- Belt pulley and driving half of an electromagnetic clutch on a car compressor; 300,000 a year.
- Distances count from the belt's middle plane; "front" is the clutch plate's side.
- Belt: five ribs, PK profile to ISO 9982, 3.56 mm pitch, on 100 mm. Pull 1,200 N, up to 8,000 rpm.
- Bearing: 52 mm outside, from 12.5 mm in front to 7.5 mm behind. It must not creep out.
- A fixed steel coil ring, 61 mm inside and 86 mm outside, reaches from 12.5 mm behind to 9 mm in front. Fixed parts lie behind it.
- The clutch plate, 52 to 91 mm across, waits 15.5 mm in front and moves 0.5 mm to grip. It has a ring of slots at 36.75 mm radius, 4.8 mm wide.
- The coil's flux must pass through that plate. Torque up to 33 N m.
- Splash and salt.

The pulley is part of the magnet, so it is mild steel S235, forged and turned. The coil runs in a channel 60 to 87 mm across, which leaves 0.5 mm of air on each side. The channel's floor is 5 mm thick, and its front is the friction face.

Solid, that floor would short the flux past the clutch plate. Two rows of six slots, 2.4 mm wide, at 31.3 and 42.2 mm radius, force it across the face four times together with the plate's own slots. The bridges between them carry belt pull and torque: the inner six are 6.9 × 5 mm, the outer six 4.2 × 5 mm. They are the weak spot to test. The slots are milled.

Under the grooves 3.3 mm of rim remains. Flanges of 110 mm diameter guide the belt. The bearing is pressed in 0.03 mm tight against a lip, and six lugs are staked over it. A black coat keeps rust off all but the friction face and bearing seat.

The part in FreeCAD (millimetres):

```python
"""Pulley. Its axis is z; z = 0 lies 34 mm in front of the belt's middle plane, and z grows toward the back."""

import FreeCAD as App
import Part
from FreeCAD import Vector
from math import cos, radians, sin, tan

PRESS = 0.03
PILOT_Z = 41.5
NOSE_D = 35
IDLER, IDLER_Z = (NOSE_D, 52, 20), PILOT_Z - 20  # double-row pulley bearing
PULLEY_R, FLANGE_R, BELT_Z, PULLEY_W, RIM_Z = 50, 55, 34, 24, 44
GROOVES, GROOVE_PITCH, GROOVE_ANGLE, GROOVE_DEPTH, GROOVE_ROOT = 5, 3.56, 40, 3.2, 0.7
FACE_Z, FACE_R, CHANNEL, CHANNEL_Z, CHANNEL_FILLET = 19, (23.5, 46.5), (30, 43.5), 24, 0.76  # friction face and coil channel
SLOTS, SLOT_W, SLOT_COUNT = [(31.3, 43), (42.2, 51)], 2.4, 6
STAKES, STAKE_W, STAKE_H, STAKE_REACH = 6, 4, 1.2, 0.7  # lugs staked over the bearing


def turned(corners):
    """Revolves an outline of radii and heights."""
    points = [Vector(r, 0, z) for r, z in corners]
    outline = Part.makePolygon(points + points[:1])
    return Part.Face(outline).revolve(Vector(0, 0, 0), Vector(0, 0, 1), 360)


def slot(r, arc, z0, z1, width=SLOT_W):
    """A curved slot about the x axis, with round ends."""
    a, w = radians(arc / 2), width / 2

    def polar(radius, angle):
        return Vector(radius * cos(angle), radius * sin(angle), z0)

    x, y, _ = polar(r, a)
    tip = (x - w * sin(a), y + w * cos(a))
    arcs = [
        Part.Arc(polar(r + w, -a), Vector(r + w, 0, z0), polar(r + w, a)),
        Part.Arc(polar(r + w, a), Vector(tip[0], tip[1], z0), polar(r - w, a)),
        Part.Arc(polar(r - w, a), Vector(r - w, 0, z0), polar(r - w, -a)),
        Part.Arc(polar(r - w, -a), Vector(tip[0], -tip[1], z0), polar(r + w, -a)),
    ]
    outline = Part.Wire([curve.toShape() for curve in arcs])
    return Part.Face(outline).extrude(Vector(0, 0, z1 - z0))


def belt_grooves():
    """Heights of the grooves' middles."""
    return [BELT_Z + GROOVE_PITCH * (k - (GROOVES - 1) / 2) for k in range(GROOVES)]


def pulley_rim():
    """The rim's section without its grooves, from the friction face round to the channel."""
    low, high, side = BELT_Z - PULLEY_W / 2, BELT_Z + PULLEY_W / 2, GROOVES * GROOVE_PITCH / 2
    return [(FACE_R[1], FACE_Z), (FACE_R[1] + 1, low), (FLANGE_R, low), (FLANGE_R, low + 2), (PULLEY_R, BELT_Z - side),
            (PULLEY_R, BELT_Z + side), (FLANGE_R, high - 2), (FLANGE_R, high), (48, high), (46.5, RIM_Z), (CHANNEL[1], RIM_Z)]


def unstaked_pulley():
    seat, top = (IDLER[1] - PRESS) / 2, IDLER_Z + IDLER[2]
    body = turned([(FACE_R[0], FACE_Z), *pulley_rim(), (CHANNEL[1], CHANNEL_Z), (CHANNEL[0], CHANNEL_Z), (CHANNEL[0], RIM_Z),
                   (seat + 0.4, RIM_Z), (seat, top), (seat, IDLER_Z), (FACE_R[0], IDLER_Z)])
    # both corners of the channel's floor
    reach = CHANNEL[1] + 0.5
    floor = [
        edge for edge in body.Edges
        if edge.BoundBox.ZMin > CHANNEL_Z - 0.1 and edge.BoundBox.ZMax < CHANNEL_Z + 0.1 and edge.BoundBox.XMax < reach
    ]
    body = body.makeFillet(CHANNEL_FILLET, floor)

    root, mouth = GROOVE_ROOT / 2, GROOVE_ROOT / 2 + GROOVE_DEPTH * tan(radians(GROOVE_ANGLE / 2))
    for z in belt_grooves():
        body = body.cut(turned([(PULLEY_R, z - mouth), (PULLEY_R, z + mouth), (PULLEY_R - GROOVE_DEPTH, z + root), (PULLEY_R - GROOVE_DEPTH, z - root)]))
    for r, arc in SLOTS:
        cutter = slot(r, arc, FACE_Z, CHANNEL_Z + CHANNEL_FILLET)
        for k in range(SLOT_COUNT):
            body = body.cut(cutter.rotated(Vector(0, 0, 0), Vector(0, 0, 1), 360 * k / SLOT_COUNT))
    return body


def punch(r, z0, z1):
    block = Part.makeBox(2, STAKE_W, z1 - z0, Vector(r - 1, -STAKE_W / 2, z0))
    return Part.makeCompound([block.rotated(Vector(0, 0, 0), Vector(0, 0, 1), 360 * k / STAKES) for k in range(STAKES)])


r, z = IDLER[1] / 2, IDLER_Z + IDLER[2]
lugs = punch(r, z, z + STAKE_H).cut(Part.makeCylinder(r - STAKE_REACH, STAKE_H + 2, Vector(0, 0, z - 1)))

result = unstaked_pulley().cut(punch(r, z + STAKE_H, RIM_Z)).fuse(lugs).removeSplitter()
Part.show(result)
```
